The dust bin of a robot vacuum has a hinged cover, and the fan draws at up to 2,700 Pa through the bin. Air that leaks in under the cover is lost suction, and dust that creeps over the mesh and the foam filter loads the pleated filter behind them.

- Bin rim: 86.2 × 184.8 mm outside, corners of about 5 mm radius, wall 1.6 mm.
- The closed cover leaves 1.4 mm above the rim.
- A mesh and a foam filter, 94 mm wide, stand across the middle of the bin, from 64.3 to 70.3 mm behind its front face. Their tops are 0.3 mm below the rim.
- Behind them stands a pleated filter, with its own gasket against the bin's rear wall. Walls as high as the rim run beside the filters to the rear wall; outside these walls is more room for dirt.
- The cover is held by two thumb catches, so it must close with little force.
- It is opened every few days.
- The seal must stay with the cover when that is opened.
- 100,000 a year.

Little closing force over such a long rim calls for soft foam, and a flat shape can be die-cut from sheet.

The sheet is 2 mm thick. Closed to 1.4 mm, it is squeezed by 30 percent on the rim. Over the filters the gap is 1.7 mm, so the same sheet still presses there by 0.3 mm.

The frame is 3.5 mm wide, about twice the bin's wall, so it seals even if the cover sits a little off. It stands 0.1 mm outside the rim.

A bar 7 mm wide crosses the frame above the mesh and the foam filter, and closes the path over their tops. Behind the bar, the walls beside the filters have no foam on them for 12.5 mm each, so some dust can pass through the 1.4 mm gap there onto the pleated filter's top. That filter's own gasket keeps it from the fan, but the dust still loads the filter, so the cover gasket as drawn misses part of its task. It must get two legs, 5 mm wide and 12.5 mm long, from the bar to the rear of the frame, centred over these walls at 51 mm either side of the bin's middle. They are cut from the sheet with the rest, and add only 25 mm to some 530 mm of squeezed rim, so the cover still closes with little force. Bar and frame are one piece, so there is no joint to leak and only one part to glue on.

CAD program (CadQuery, mm):

```python
"""Cover gasket. Lies on the bin's rim, with a bar over the mesh and the foam filter.

x runs rearward, and the bin's front face is at x = -42.4; z = 0 is the gasket's underside.
"""

import cadquery as cq

BAY_FRONT = -43
BAY_REAR = 44.4
BAY_HALF = 93
BIN_PLAY = 0.6
FILTER_X = (21.9, 23.9, 27.9, 39.3)
THICKNESS = 2


def rect(x0, x1, y0, y1):
    return (
        cq.Workplane("XY")
        .center((x0 + x1) / 2, (y0 + y1) / 2)
        .rect(x1 - x0, y1 - y0)
        .extrude(THICKNESS)
    )


def bin_outline(more):
    by = more - BIN_PLAY
    return (
        rect(BAY_FRONT - by, BAY_REAR + by, -BAY_HALF - by, BAY_HALF + by)
        .edges("|Z")
        .fillet(6 + by)
    )


gasket = (
    bin_outline(0.1)
    .cut(bin_outline(-3.4))
    .union(rect(FILTER_X[0] - 1, FILTER_X[2], 2 - BAY_HALF, BAY_HALF - 2))
)

result = gasket
```
